This is the front end of a small servo motor: it carries the front bearing and bolts the motor to a machine. We need 12,000 a year. Datum: mounting face z = 0, shaft tip toward +z.

- Machine: flange 60 square, pilot 50 h7 × 3, four M5 screws on a 70 circle at 45°, driven from behind
- Bearing 15 × 32 × 9, front face at z = −2, ring corners at least 0.3. A flat plate, 51.1 across, clamps its outer ring: M3 screws at radius 20.5 at 0, 90, 180 and 270°, a 2 mm dowel at 45°
- A snap ring, 17.4 across, is fitted on the shaft from the front
- Optional lip seal 24 outside, z = 1 to 7
- Housing: end face z = −12, bore 55 H7, O-ring 53 × 1, four M3 tie screws at (±17.2, ±26.7), tips at z = −7.7
- Windings begin at z = −15.3

Loads: 280 N across and 68 N rearward at the bearing; 3.05 N m. About 95 °C, IP65 joint.

Flange, bearing hub and spigot in one piece keep the load path short, and 12,000 a year pays for a die. I cast it in A380 with 0.5 mm stock on the fits and turn it from both sides. Bearing seat and spigot are cut from the same side, so that the rotor runs true in the housing.

- The 32 H7 seat is 8.85 deep. The 9 mm bearing stands 0.15 proud, so the plate clamps the ring and not the casting.
- The seat's corner is R0.2, inside the ring's 0.3.
- The 18.5 throat passes the 17.4 snap ring.
- The spigot is 54.97 across and 3 high, ending 0.3 short of the windings. Its groove leaves the 1 mm cord 0.8: 20% squeeze.
- Five pockets round the hub thin the metal between the ribs that hold the plate's screws and dowel.
- Tie-screw holes are blind, tapped 6 deep; the screws enter 4.3.
- The corners are cut back behind the 6 mm flange for the M5 heads. The 8.5 head of a cap screw clears the cast walls by 0.2, but the 0.6 fillet at their foot reaches 0.4 under its edge and would keep it from seating flat. So each M5 hole has a spot face 9 across, cut from behind. It goes 0.2 into the flange, to clean up the cast face all round, and leaves 5.8 under the head.

CAD program (FreeCAD, mm):

```python
"""Front shield."""

import math
import FreeCAD as App
import Part
from FreeCAD import Vector

FLANGE = 60
FLANGE_T = 6
FLANGE_CORNER_D, FLANGE_CORNER_R = 80, 2
BOLT_CIRCLE = 70
BOLT_HOLE = 5.5
SPOT_FACE_D, SPOT_FACE_DEPTH = 9, 0.2  # for the M5 heads, which would else stand on the casting's root fillet
PILOT_D = 50
PILOT_H = 3
BOSS_D = 27
BOSS_H = 7
SEAL_SEAT_D = 24  # for the optional lip seal 14 x 24 x 6
SEAL_FLOOR_Z = 1
THROAT_D = 18.5
BODY = 59.6
CHANNEL = 20.2  # from the middle planes to the walls of the corner channels
CHANNEL_R = 4.5
BODY_EDGE_R = 2
FRONT_L = 12
TIE_X, TIE_Y = 17.2, 26.7
STOCK = 0.5  # on faces that are machined
DRAFT = 1
CORE_DRAFT = 3
CAST_R, ROOT_R = 1, 0.6
THREADS = {2: (0.4, 1.6, 2.4), 3: (0.5, 2.5, 3.4), 4: (0.7, 3.3, 4.5)}
TAP_DEPTH = {2: 5.2, 3: 6, 4: 8}
DRILL_DEPTH = {2: 6.5, 3: 7.5, 4: 11}
DOWEL_HOLE = 1.98
PLATE_DOWEL_DEPTH = 5
PLATE_DOWEL_ANGLE = 45
REGISTER_D = 55
SPIGOT_H = 3
SPIGOT_WALL = 1.8
SPIGOT_PLAY = 0.03
GROOVE_AT, GROOVE_W, GROOVE_DEPTH = 0.7, 1.3, 0.8
LEAD_IN = 0.3
FRONT_BEARING = (15, 32, 9, 20.4)  # 6002
FRONT_SEAT_Z = -2
SEAT_CORNER_R = 0.2  # at that shoulder; a 6002 takes 0.3 at most (ISO 582)
PLATE_Z = FRONT_SEAT_Z - FRONT_BEARING[2]
PLATE_NIP = 0.15  # the outer ring stands so far proud of its seat, and the plate clamps it
PLATE_FLOOR_Z = PLATE_Z + PLATE_NIP
LIP_Z = -0.3
PLATE_ID = 27.5
PLATE_SCREW_R, PLATE_SCREWS = 20.5, (0, 90, 180, 270)
FRONT_POCKET_R, FRONT_POCKET_W, FRONT_RIB_ARC, FRONT_POCKET_Z = 22.2, 5.6, 28, -2


def slope(degrees):
    return math.tan(math.radians(degrees))


def polar(radius, degrees):
    return Vector(radius * math.cos(math.radians(degrees)), radius * math.sin(math.radians(degrees)), 0)


def four(x, y):
    return [Vector(x, y, 0), Vector(-x, y, 0), Vector(-x, -y, 0), Vector(x, -y, 0)]


def arc(center, radius, start, end):
    """An arc in the XY plane between two angles."""
    return Part.Arc(*[center + polar(radius, a) for a in (start, (start + end) / 2, end)]).toShape()


def outline(points, up=Vector(0, 1, 0)):
    """A closed wire through the points; a third number rounds that corner."""
    corners = [Vector(p[0], 0, 0) + up * p[1] for p in points]
    rounded = []
    for i, p in enumerate(points):
        corner = corners[i]
        if len(p) == 2:
            rounded.append((corner, None, corner))
            continue
        back = (corners[i - 1] - corner).normalize()
        ahead = (corners[(i + 1) % len(corners)] - corner).normalize()
        half = back.getAngle(ahead) / 2
        reach = p[2] / math.tan(half)
        middle = corner + (back + ahead).normalize() * (p[2] / math.sin(half) - p[2])
        rounded.append((corner + back * reach, middle, corner + ahead * reach))
    edges = []
    for i, (start, middle, end) in enumerate(rounded):
        edges.append(Part.LineSegment(rounded[i - 1][2], start).toShape())
        if middle is not None:
            edges.append(Part.Arc(start, middle, end).toShape())
    return Part.Wire(edges)


def drafted(profile, start, end, degrees):
    """A prism from the level start to the level end, its sides leaning inward; profile(inset) gives its outline."""
    inset = abs(end - start) * slope(degrees)
    return Part.makeLoft([profile(0).translated(Vector(0, 0, start)), profile(inset).translated(Vector(0, 0, end))], True, True)


def revolved(points):
    """A piece or a cut with the half section (radius, z), revolved about z."""
    return Part.Face(outline(points, Vector(0, 0, 1))).revolve(Vector(0, 0, 0), Vector(0, 0, 1), 360)


def level_edges(shape, z):
    return [e for e in shape.Edges if all(abs(v.Z - z) < 1e-4 for v in e.Vertexes)]


def body_profile(grow=0.0):
    """The body's square with its four corner channels."""
    side, wall = BODY / 2 + grow, CHANNEL + grow
    corner = [(side, wall, BODY_EDGE_R + grow), (wall, wall, CHANNEL_R - grow), (wall, side, BODY_EDGE_R + grow)]
    points = []
    for _ in range(4):
        points += corner
        corner = [(-y, x, r) for x, y, r in corner]
    return outline(points)


def flange_profile(inset=0.0):
    """The flange's square within its corner circle, with rounded corners."""
    reach = FLANGE_CORNER_D / 2 - FLANGE_CORNER_R  # to the centres of the corner roundings
    a = math.degrees(math.acos((FLANGE / 2 - FLANGE_CORNER_R) / reach))
    r = FLANGE_CORNER_R - inset
    edges = []
    for q in (0, 90, 180, 270):
        edges += [
            Part.LineSegment(polar(reach, q - a) + polar(r, q), polar(reach, q + a) + polar(r, q)).toShape(),
            arc(polar(reach, q + a), r, q, q + a),
            arc(Vector(0, 0, 0), FLANGE_CORNER_D / 2 - inset, q + a, q + 90 - a),
            arc(polar(reach, q + 90 - a), r, q + 90 - a, q + 90),
        ]
    return Part.Wire(edges)


def pocket_profile(start, end, inset=0.0):
    """A curved slot with round ends, between two angles."""
    r = FRONT_POCKET_W / 2 - inset
    return Part.Wire([
        arc(Vector(0, 0, 0), FRONT_POCKET_R + r, start, end),
        arc(polar(FRONT_POCKET_R, end), r, end, end + 180),
        arc(Vector(0, 0, 0), FRONT_POCKET_R - r, end, start),
        arc(polar(FRONT_POCKET_R, start), r, start + 180, start + 360),
    ])


def tap(size):
    """A tapped hole that goes up from z = 0, blind with its drill's point."""
    core, tapped, drilled = THREADS[size][1] / 2, TAP_DEPTH[size], DRILL_DEPTH[size]
    return revolved([(0, 0), (size / 2, 0), (size / 2, tapped), (core, tapped), (core, drilled), (0, drilled + core / slope(59))])


def dowel_hole():
    """Drilled blind and reamed, up from z = 0."""
    r = DOWEL_HOLE / 2
    return revolved([(0, 0), (r, 0), (r, PLATE_DOWEL_DEPTH), (0, PLATE_DOWEL_DEPTH + r / slope(59))])


def spigot(d, z, way):
    """The turned outside of a spigot with its O-ring groove, from the joint face at z to its tip."""
    r, root = (d - SPIGOT_PLAY) / 2, d / 2 - GROOVE_DEPTH
    steps = [(r, 0), (r, GROOVE_AT), (root, GROOVE_AT), (root, GROOVE_AT + GROOVE_W), (r, GROOVE_AT + GROOVE_W), (r, SPIGOT_H - LEAD_IN), (r - LEAD_IN, SPIGOT_H)]
    return [(radius, z + way * h) for radius, h in steps]


TIE_HOLES = four(TIE_X, TIE_Y)
BOLT_HOLES = [polar(BOLT_CIRCLE / 2, 45 + 90 * k) for k in range(4)]
PLATE_HOLES = [polar(PLATE_SCREW_R, a) for a in PLATE_SCREWS]
PLATE_DOWEL = polar(PLATE_SCREW_R, PLATE_DOWEL_ANGLE)


def front_shield_casting():
    """As it leaves the die, which parts at the mounting face."""
    rear, tip, floor = -FRONT_L - STOCK, -FRONT_L - SPIGOT_H - STOCK, PLATE_FLOOR_Z - STOCK
    r, bore, seat = REGISTER_D / 2 + STOCK, REGISTER_D / 2 - SPIGOT_WALL - STOCK, FRONT_BEARING[1] / 2 - STOCK
    lean = slope(CORE_DRAFT)
    casting = Part.makeBox(FLANGE_CORNER_D, FLANGE_CORNER_D, FLANGE_T + STOCK, Vector(-FLANGE_CORNER_D / 2, -FLANGE_CORNER_D / 2, -FLANGE_T))
    body = drafted(lambda inset: body_profile((FLANGE - BODY) / 2 - inset), STOCK, rear, DRAFT)
    casting = casting.fuse(body).removeSplitter()
    casting = casting.makeFillet(ROOT_R, [e for e in level_edges(casting, -FLANGE_T) if e.Length < FLANGE])
    casting = casting.common(drafted(flange_profile, STOCK, rear, DRAFT)).removeSplitter()
    pilot = PILOT_D / 2 + STOCK
    casting = casting.fuse(revolved([(0, 0), (pilot + 1, 0), (pilot + 1, STOCK), (pilot + 0.1, STOCK, ROOT_R), (pilot - 0.05, PILOT_H), (BOSS_D / 2 + 0.1, PILOT_H, ROOT_R),
                                     (BOSS_D / 2 - 0.1, BOSS_H + STOCK), (0, BOSS_H + STOCK)])).removeSplitter()  # pilot and seal boss
    casting = casting.fuse(revolved([(0, rear + 1), (r + 1, rear + 1), (r + 1, rear), (r + 0.1, rear, ROOT_R), (r - 0.05, tip), (0, tip)])).removeSplitter()  # spigot
    seal, throat, relief = SEAL_SEAT_D / 2 - STOCK, THROAT_D / 2 - STOCK, PLATE_ID / 2 - STOCK
    casting = casting.cut(revolved([(0, BOSS_H + STOCK), (seal + 3 * lean, BOSS_H + STOCK), (seal - 3 * lean, SEAL_FLOOR_Z + STOCK, ROOT_R), (throat + 0.1, SEAL_FLOOR_Z + STOCK), (throat, STOCK),
                                    (throat + 0.1, LIP_Z - STOCK), (relief - 0.1, LIP_Z - STOCK, ROOT_R), (relief, FRONT_SEAT_Z - STOCK), (seat - 4.5 * lean, FRONT_SEAT_Z - STOCK, ROOT_R), (seat + 4.5 * lean, floor),
                                    (bore - 2 * lean, floor), (bore + 2 * lean, tip), (0, tip)]))  # cored bores
    pockets = []  # between the ribs that carry the bearing hub, the plate's screws and its dowel
    ribs = sorted([*PLATE_SCREWS, PLATE_DOWEL_ANGLE, 360])
    for rib, following in zip(ribs, ribs[1:]):
        start, end = rib + FRONT_RIB_ARC / 2, following - FRONT_RIB_ARC / 2
        pockets.append(drafted(lambda inset: pocket_profile(start, end, inset), floor, FRONT_POCKET_Z, 1.5 * DRAFT))
    casting = casting.cut(pockets).removeSplitter()
    return casting.makeFillet(CAST_R, level_edges(casting, FRONT_POCKET_Z))


def front_turning():
    """The two turned outlines of the front shield, from outside in: the mounting side and the bearing side."""
    far, pilot, seal, throat, seat = FLANGE_CORNER_D / 2 + 1, PILOT_D / 2, SEAL_SEAT_D / 2, THROAT_D / 2, FRONT_BEARING[1] / 2
    tip, bore = -FRONT_L - SPIGOT_H, REGISTER_D / 2 - SPIGOT_WALL
    face = [(far, 0), (pilot, 0), (pilot, PILOT_H - LEAD_IN), (pilot - LEAD_IN, PILOT_H)]
    seal_seat = [(seal + LEAD_IN, BOSS_H), (seal, BOSS_H - LEAD_IN), (seal, SEAL_FLOOR_Z), (throat, SEAL_FLOOR_Z)]
    joint = [(far, -FRONT_L), *spigot(REGISTER_D, -FRONT_L, -1)]
    bearing_seat = [(bore + LEAD_IN, tip), (bore, tip + LEAD_IN), (bore, PLATE_FLOOR_Z), (seat + LEAD_IN, PLATE_FLOOR_Z), (seat, PLATE_FLOOR_Z + LEAD_IN), (seat, FRONT_SEAT_Z, SEAT_CORNER_R),
                    (PLATE_ID / 2, FRONT_SEAT_Z), (PLATE_ID / 2, LIP_Z), (throat, LIP_Z)]
    return face, seal_seat, joint, bearing_seat


def make_front_shield():
    face, seal_seat, joint, bearing_seat = front_turning()
    far, tip = face[0][0], bearing_seat[0][1]
    shield = front_shield_casting()
    shield = shield.cut(revolved([*face, (face[-1][0], PILOT_H + 1), (far, PILOT_H + 1)]))
    shield = shield.cut(revolved([(0, BOSS_H + 1), (BOSS_D, BOSS_H + 1), (BOSS_D, BOSS_H), *seal_seat, *bearing_seat[::-1], *joint[::-1], (far, tip - 1), (0, tip - 1)]))
    shield = shield.removeSplitter()
    shield = shield.cut([Part.makeCylinder(BOLT_HOLE / 2, FLANGE_T, p + Vector(0, 0, -FLANGE_T)) for p in BOLT_HOLES])
    # spot faces, cut from behind
    shield = shield.cut([Part.makeCylinder(SPOT_FACE_D / 2, FRONT_L - FLANGE_T + SPOT_FACE_DEPTH, p + Vector(0, 0, -FRONT_L)) for p in BOLT_HOLES])
    holes = [tap(3).translated(p + Vector(0, 0, -FRONT_L)) for p in TIE_HOLES]
    holes += [tap(3).translated(p + Vector(0, 0, PLATE_FLOOR_Z)) for p in PLATE_HOLES]
    holes.append(dowel_hole().translated(PLATE_DOWEL + Vector(0, 0, PLATE_FLOOR_Z)))
    return shield.cut(holes).removeSplitter()


result = make_front_shield()
Part.show(result)
```
